This piece closes the outer end of a solenoid's pressure tube and guides the pin by which a fitter shifts the valve. Datum: its inner face, z outward.

The steel tube is 22 outside and 18 inside from z = 0 to 21, with a shoulder of 17 bore at z = 0. It has an M22 x 1.5 thread outside from z = 11.5, which must stay true. A nut with an 18.4 hole goes over everything; its face is at z = 24.1.

The hand pin has an 8 mm head that stops against the inner face, a 5.94 stem up to z = 15 carrying an O-ring 3.5 x 1.5, and a 3.3 tip up to z = 24.2. A 3 mm punch pushes it 3.2 mm inward.

210 bar inside push the piece out with 5.3 kN. It must never come loose. 60,000 a year.

A thread inside the tube would weaken the wall just where the nut's thread is. Instead I turn a groove, 16 mm across from z = 6 to 9.5, and the tube's wall is rolled into it. It stops 2 mm short of the outer thread. The 5.3 kN bear on a step of about 52 mm², roughly 100 N/mm², which brass C360 takes.

Nearer the oil is a 15 mm groove, 2.7 wide, for an O-ring 15 x 2. In the 18 bore that is 25% squeeze, and no pressure reaches the rolled joint.

The pin's bore is reamed to 6.0 with a 0.4 lead-in for its O-ring. Beyond z = 16 only a 3.5 hole goes on, which admits the punch. The body is 17.94 across and 24.7 long, so it shows 0.6 mm beyond the nut and the hole is easy to find.

The model, in OpenSCAD:

```openscad
// Tube end.

$fn = 96;

BREAK = 0.3;
SEAL_LEAD = 0.4;
STEM_BORE = 6;
STEM_L = 15;
BUSH_GROOVE = [15, 1.5, 4.2];  // diameter, start, end
BEAD_D = 16;
BEAD_FROM = 6;
BEAD_TO = 9.5;
BUSH_D = 18;
BUSH_L = 24.7;
BUSH_PLAY = 0.06;
BUTTON_HOLE = 3.5;
CAN_D = 45;
eps = 0.01;

// A cylinder on the z axis.
module rod(d, start, end) {
    translate([0, 0, start])
        cylinder(d = d, h = end - start);
}

// A ring that cuts down to diameter d.
module groove(d, start, end) {
    rotate_extrude()
        translate([d / 2, start])
            square([(CAN_D - d) / 2, end - start]);
}

module bush() {
    difference() {
        // Body with both rims chamfered
        hull() {
            rod(BUSH_D - BUSH_PLAY - 2 * BREAK, 0, BUSH_L);
            rod(BUSH_D - BUSH_PLAY, BREAK, BUSH_L - BREAK);
        }

        groove(BUSH_GROOVE[0], BUSH_GROOVE[1], BUSH_GROOVE[2]);
        groove(BEAD_D, BEAD_FROM, BEAD_TO);

        // Stepped bore
        rod(BUTTON_HOLE, -eps, BUSH_L + eps);
        rod(STEM_BORE - 0.2, -eps, STEM_L + 1);
        rod(STEM_BORE, -eps, STEM_L + 0.4);

        // Lead-in
        translate([0, 0, -eps])
            cylinder(r1 = STEM_BORE / 2 + SEAL_LEAD + eps,
                     r2 = STEM_BORE / 2 - eps,
                     h = SEAL_LEAD + 2 * eps);
    }
}

bush();
```
